A slide's body has an opening along its top, 38 mm wide and 1,240 long. It has to stay covered while a carriage travels 1,050 mm along it at 250 mm/s, in dust and light chips.

- Magnetic tapes lie beside the opening, their middles 20.7 mm from the centreline.
- The cover stays still and passes through the carriage: over two 8 mm rollers, 54 apart, their tops 9.5 mm above the body. The tunnel is 55 wide and its roof 13 mm above the body.
- Lips 66 mm either side of the carriage's middle lay the cover down again.
- At each end it is clamped by two M3 screws, 5.5 mm from the body's end and 30 apart. It must be drawn taut there.
- Every pass flexes it, so it must not tire. 300 a year.

Only a thin spring can rise and lie flat again at every pass. Hard-rolled 301 stainless is springy and, unlike soft stainless, clearly magnetic, so the tapes hold it.

The tightest curve is about R60, where the strip leaves the body. At 0.1 mm thick that gives 193,000 × 0.1/(2 × 60) = 160 MPa, low for this steel. Over the rollers it crests at R160, 11.9 mm up, 1 mm under the roof. The whole wave is elastic and moves with the carriage; the strip itself is cut flat, about 1,242 long, of which 2.6 mm is taken up by the wave.

A width of 54 covers 8 mm on each side of the opening, tapes included, and leaves 0.5 each side in the tunnel. The drive end has two round 3.4 holes. The far end has slots with 1.2 mm of travel each way, for drawing it taut before clamping. The edges are polished, because fatigue cracks would start at cutting marks.

The part in CadQuery (millimetres):

```python
"""Sealing strip. With the wave in which it flexes over the carriage's rollers. Its underside lies on z = 0."""

import math
import cadquery as cq

CARRIAGE_X = 94  # middle of the carriage at the start of its stroke
CLEARANCE = {3: 3.4, 4: 4.5, 5: 5.5}
BODY_L, BODY_H = 1240, 63
SIDE_Z = 68.5  # roller axles; like BODY_H, a height above the body's foot
ROLLER_X = 27
ROLLER_D = 8
STRIP_W, STRIP_T = 54, 0.1
CREST_R, TOE_R, STRIP_ANGLE = 160, 60, 18  # it is flat, and flexes like this inside the carriage, at 160 MPa
CLAMP_X = 5.5
CLAMP_L = 10
CLAMP_SCREW_Y = 15
STRIP_TAKE_UP = 1.2  # each way, in slots under the far clamp: the strip is drawn just taut, then clamped
CLAMP_AT = (CLAMP_X, BODY_L - CLAMP_X)
STRIP_X = (CLAMP_AT[0] - CLAMP_L / 2, CLAMP_AT[1] + CLAMP_L / 2)


def strip_wave():
    """The crest's height over the body, the length of the straight between crest and toe, and half the wave's length."""
    a, reach = math.radians(STRIP_ANGLE), CREST_R - ROLLER_D / 2
    height = SIDE_Z - BODY_H + CREST_R - math.sqrt(reach ** 2 - ROLLER_X ** 2)
    straight = (height - (CREST_R + TOE_R) * (1 - math.cos(a))) / math.sin(a)
    return height, straight, (CREST_R + TOE_R) * math.sin(a) + straight * math.cos(a)


a, (height, _, half) = math.radians(STRIP_ANGLE), strip_wave()


def bends(t):
    """The ends of the three arcs, toe, crest and toe, at t above the underside."""
    toe_r, crest_r = TOE_R - t, CREST_R + t
    rise = [
        (half, t),
        (half - toe_r * math.sin(a), TOE_R - toe_r * math.cos(a)),
        (crest_r * math.sin(a), height - CREST_R + crest_r * math.cos(a)),
    ]
    return [(CARRIAGE_X - x, z) for x, z in rise] + [(CARRIAGE_X + x, z) for x, z in rise[::-1]]


under, over = bends(0), bends(STRIP_T)[::-1]

profile = cq.Workplane("XZ").moveTo(STRIP_X[0], 0)
for start, end in zip(under[::2], under[1::2]):
    profile = profile.lineTo(*start).tangentArcPoint(end, relative=False)
profile = profile.lineTo(STRIP_X[1], 0).lineTo(STRIP_X[1], STRIP_T)
for start, end in zip(over[::2], over[1::2]):
    profile = profile.lineTo(*start).tangentArcPoint(end, relative=False)
strip = profile.lineTo(STRIP_X[0], STRIP_T).close().extrude(STRIP_W / 2, both=True)

holes = (
    cq.Workplane("XY")
    .pushPoints([(CLAMP_AT[0], s * CLAMP_SCREW_Y) for s in (-1, 1)])
    .circle(CLEARANCE[3] / 2)
    .extrude(STRIP_T)
)
slots = (
    cq.Workplane("XY")
    .pushPoints([(CLAMP_AT[1], s * CLAMP_SCREW_Y) for s in (-1, 1)])
    .slot2D(2 * STRIP_TAKE_UP + CLEARANCE[3], CLEARANCE[3])
    .extrude(STRIP_T)
)

result = strip.cut(holes).cut(slots)
```
